In a robot's holding brake, a star-shaped disc is squeezed between two friction washers and slips at 1.45 N m. This hub carries the stack on the motor shaft and takes that torque.

The shaft is Ø20.01 with a flat 9.4 mm from its axis. Heights count from the outer face of the fixed motor shield, which has a Ø29.4 hole. Below, at −1, lies the face of a bearing's inner ring, Ø23.8 outside. The first friction washer, Ø35 with a Ø25.4 hole, starts at 1.0. The star (Ø25.2 hole) and the second washer follow up to 3.2. There a 0.5 mm pressure washer must turn with the hub; its Ø25.2 hole has two flats 24.2 apart. A shim and a spring of up to 160 N fill the space to an encoder ring at 5.1, which has to be pushed down 0.3 mm during assembly. The run is 1,500 a year.

Both friction faces should work, so the hub has to drive the washers at both ends of the stack. The lower one bears on a Ø35 flange, the upper one on the keyed pressure washer.

I turn it from 42CrMo4 and broach the bore, Ø20.04 with a flat 9.42 mm from the axis, so it slides on the shaft but can't turn. A Ø23.5 nose reaches through the shield onto the bearing's inner ring, where the spring holds it. The flange runs 0.3 mm clear of the shield and is 0.7 mm thick; 160 N bends it to about 90 MPa at the nose.

The Ø24.9 seat centres the star and washers. Two milled flats, 24 apart, start 0.4 mm below the pressure washer, so it can follow as the linings wear. The hub ends at 4.7, which leaves 0.4 mm for pushing the encoder ring down.

The model, in build123d:

```python
"""Large brake hub."""

import math
from dataclasses import dataclass
from functools import cache
from build123d import *

BEARING_GRIP = 0.01  # k5 shaft seats
HUB_PLAY = 0.03  # brake hub and encoder ring slide on the rotor shaft
LIP = 1  # shoulder behind a rotor bearing
SHAFT_FLAT, FLAT_PLAY = 0.6, 0.02  # the rotor shaft's flats drive the brake hub and the encoder ring, and back up the wave generator's press fit
PLUG_PITCH = 2
HUB_FLANGE = (0.3, 1)
FRICTION_THICK, STAR_THICK, PRESSURE_THICK, BRAKE_SHIM, SPRING_HIGH = 0.5, 1.2, 0.5, 0.4, 1
STAR_AT = HUB_FLANGE[1] + FRICTION_THICK
PRESSURE_AT = STAR_AT + STAR_THICK + FRICTION_THICK
BRAKE_SHIM_AT = PRESSURE_AT + PRESSURE_THICK
SPRING_AT = BRAKE_SHIM_AT + BRAKE_SHIM
MAGNET_AT = SPRING_AT + SPRING_HIGH
HUB_END = MAGNET_AT - 0.4  # lets the encoder ring be pushed down for its circlip
HUB_FLATS_AT = PRESSURE_AT - 0.4  # leaves the pressure washer room to follow wear
MAGNET_GAP = 1.5
OUTPUT_RING_THICK, OUTPUT_RING_HUB = 1.4, (0.6, 3.5)  # its hub: beyond the output shaft, and length


@dataclass(frozen=True)
class Kit:
    """What joints share behind the motor: shafts, bearings, brake, encoder rings and drive board."""

    name: str
    tube: float  # output shaft, outside
    passage: float  # the liner in its bore, outside
    journal: float  # rotor shaft in its bearings
    shoulder: float
    bearing: tuple  # number, outside, width, inner ring's outside
    circlip: tuple  # groove, thickness, lug, back, hole, grams
    brake_seat: float
    brake_disc: float
    brake_flats: float
    magnet_d: float
    magnet_back: float  # the encoder ring's steel back, between spring and circlip
    inner_seal: tuple  # track, outside
    pin_radius: float
    shield_thick: float
    screw: float  # shield, standoffs, board and cap
    shield_screw: int
    short_screw: int
    stud: float
    flats: float
    board_radius: float
    standoff: float  # shield to drive board
    standoff_radius: float
    standoff_turn: float  # to each side of the y axis
    board_notch: float  # radius at which the harness notch begins
    bus_ways: int
    row: float  # the harness's wires, nested side by side in a band as thick as `wire`
    edge_plug: float  # mouths of the harness plugs and of the motor plug, from the axis
    centre_plug: float  # far enough for the outer wires to fan out to it in bends of three diameters
    motor_plug: float
    edge_plug_aside: float
    motor_plugs: int  # side by side, three twin leads to each
    lead_radius: float  # where the motor's leads rise
    lead_notch: float  # where their notch in the board begins
    lead_pitch: float
    lead_arch: float  # over the plug's level
    lead: float
    wire: float

    plug_span = property(lambda kit: (kit.bus_ways - 1) * PLUG_PITCH)  # over its outer ways; the plug is 4 wider and 2 thick
    lead_slot = property(lambda kit: math.ceil(2 * (kit.lead + 1)) / 2)
    lead_row = property(lambda kit: 3 * kit.motor_plugs * kit.lead_pitch - kit.lead)
    lead_room = property(lambda kit: kit.lead_row + kit.lead_slot + 1)
    magnet_top = property(lambda kit: kit.standoff - MAGNET_GAP)
    clip_at = property(lambda kit: MAGNET_AT + kit.magnet_back)
    rotor_end = property(lambda kit: kit.magnet_top - OUTPUT_RING_THICK - 0.3)
    tube_step = property(lambda kit: kit.magnet_top - OUTPUT_RING_HUB[1])


LARGE = Kit("Large", tube=14, passage=12, journal=20, shoulder=23.5, bearing=(6804, 32, 7, 23.8), circlip=(19, 1.2, 4, 2.6, 2, 1.3),
            brake_seat=25, brake_disc=35, brake_flats=24, magnet_d=36, magnet_back=1.2, inner_seal=(16, 30), pin_radius=24,
            shield_thick=5, screw=2.5, shield_screw=10, short_screw=6, stud=4, flats=5,
            board_radius=34, standoff=12, standoff_radius=30.5, standoff_turn=25, board_notch=25, bus_ways=10, row=7.5, edge_plug=23.5, centre_plug=13, motor_plug=19, edge_plug_aside=3.1,
            motor_plugs=2, lead_radius=26.7, lead_notch=25, lead_pitch=2.8, lead_arch=2, lead=1.4, wire=2.4)


def outline(corners):
    """The points of a turned outline. A corner is (radius, z), or (radius, z, chamfer)."""
    points = []
    for k, (r, z, *size) in enumerate(corners):
        if not size:
            points.append((r, z))
            continue
        for other in (corners[k - 1], corners[(k + 1) % len(corners)]):
            share = size[0] / math.dist((r, z), other[:2])
            points.append((r + (other[0] - r) * share, z + (other[1] - z) * share))
    return points


def section(corners):
    """Half the section of a round piece, to be revolved about z."""
    with BuildSketch(Plane.XZ) as half:
        with BuildLine():
            Polyline(*outline(corners), close=True)
        make_face()
    return half.sketch


def keyed_bore(kit, play, z):
    """The bore of what is driven by a flat of the rotor shaft."""
    with BuildSketch(Plane.XY.offset(z)) as bore:
        Circle((kit.journal + BEARING_GRIP + play) / 2)
        split(bisect_by=Plane.YZ.offset(kit.journal / 2 - SHAFT_FLAT + FLAT_PLAY), keep=Keep.BOTTOM)
    return bore.sketch


def brake_hub_outline(kit):
    """As turned, before the bore is broached."""
    bore, nose, disc, seat = kit.journal / 2 - SHAFT_FLAT, kit.shoulder / 2, kit.brake_disc / 2, (kit.brake_seat - 0.1) / 2
    return [(bore, -LIP, SHAFT_FLAT + 0.3), (nose, -LIP), (nose, HUB_FLANGE[0]), (disc, HUB_FLANGE[0]), (disc, HUB_FLANGE[1]), (seat, HUB_FLANGE[1]), (seat, HUB_END, 0.3), (bore, HUB_END)]


@cache
def make_brake_hub(kit):
    """Slides on the rotor shaft's flat. The spring grips the star against its flange and holds it down on the bearing's inner ring."""
    with BuildPart() as hub:
        revolve(section(brake_hub_outline(kit)), Axis.Z)
        extrude(keyed_bore(kit, HUB_PLAY, -LIP), HUB_END + LIP, mode=Mode.SUBTRACT)
        with BuildSketch(Plane.XY.offset(HUB_FLATS_AT)):
            Circle(kit.brake_seat / 2 + 1)
            Rectangle(kit.brake_flats, kit.brake_disc, mode=Mode.SUBTRACT)
        extrude(amount=HUB_END - HUB_FLATS_AT, mode=Mode.SUBTRACT)
    return hub.part


result = make_brake_hub(LARGE)
```
